The cockpit of a simulator sits in a spun steel bowl, 800 mm outside diameter and 2 mm thick, whose edge is too thin to take loads; design what stiffens it, 20 a year. The bowl has a straight skirt 15 mm high above its widest line. Angles run counter-clockwise from the front, seen from above: pins on M8 screws stand at 0° and ±90°, and drives push those at 0° and −90° across their axes with up to 2,050 N, a strap's M6 eye bolt at 147° pulls 450 N, and an M6 cable clip sits at 180°. Four sockets for 42 mm tubes, 345 mm either side of the middle and 291 mm ahead and behind, are welded on by 20 mm thick tabs and carry a 24 kg cage and deck with 500 N on its pedals.

A spun bowl varies a little in diameter, and at twenty a year each ring can be fitted to its own bowl. Flat bar of S355, 30 × 8 mm, is rolled to a hoop, closed round that bowl with about 0.6 mm of play and butt-welded. Machining a ring of 817 mm outside diameter would waste most of a plate.

The 30 mm height covers the skirt and the same depth below the widest line. It also leaves 5 mm above and below each 20 mm tab for a fillet weld.

Ring and bowl are drilled together, so the holes always match. Fourteen 6.6 mm holes take the clamping screws: eight evenly spaced, and six more at ±30°, ±57° and ±120°, on both sides of the front sockets and near the rear ones. Two more serve the eye bolt and the clip, and three of 8.1 mm take the pins.

The part in CadQuery (millimetres):

```python
"""Rim ring."""

from math import cos, radians, sin
import cadquery as cq


def sind(angle):
    return sin(radians(angle))


def cosd(angle):
    return cos(radians(angle))


def polar(radius, angle):
    return radius * cosd(angle), radius * sind(angle)


CLEAR = {3: 3.4, 4: 4.5, 5: 5.5, 6: 6.6, 8: 9}
LEGS = 8
BAY = 360 / LEGS
BOWL_R, SKIRT = 400, 15
RING_THICK = 8
RING_PLAY = 0.6
RING_R = BOWL_R + RING_PLAY + RING_THICK
RIM_SCREWS = [BAY * (k + 0.5) for k in range(LEGS)] + [side * angle for angle in (30, 57, 120) for side in (-1, 1)]  # more beside the sockets
RIM_PINS, RIM_EYE = (0, -90, 90), 147
RIM_CLIP = 180
PIN_BORE = 8.1


def hole(at, along, d, depth):
    """A drilled hole, from its mouth inward."""
    plane = cq.Plane(origin=(*at, 0), xDir=(0, 0, 1), normal=(*along, 0))
    return cq.Workplane(plane).circle(d / 2).extrude(depth)


def rim_holes(radius, depth, pin):
    sizes = [*((angle, CLEAR[6]) for angle in (*RIM_SCREWS, RIM_CLIP, RIM_EYE)), *((angle, pin) for angle in RIM_PINS)]
    return [hole(polar(radius + 0.2, angle - 90), polar(-1, angle - 90), d, depth) for angle, d in sizes]


RING_HOLES = rim_holes(RING_R, RING_THICK + 3, PIN_BORE)

ring = cq.Workplane("XY").circle(RING_R).circle(RING_R - RING_THICK).extrude(SKIRT, both=True)
for h in RING_HOLES:
    ring = ring.cut(h)

result = ring
```
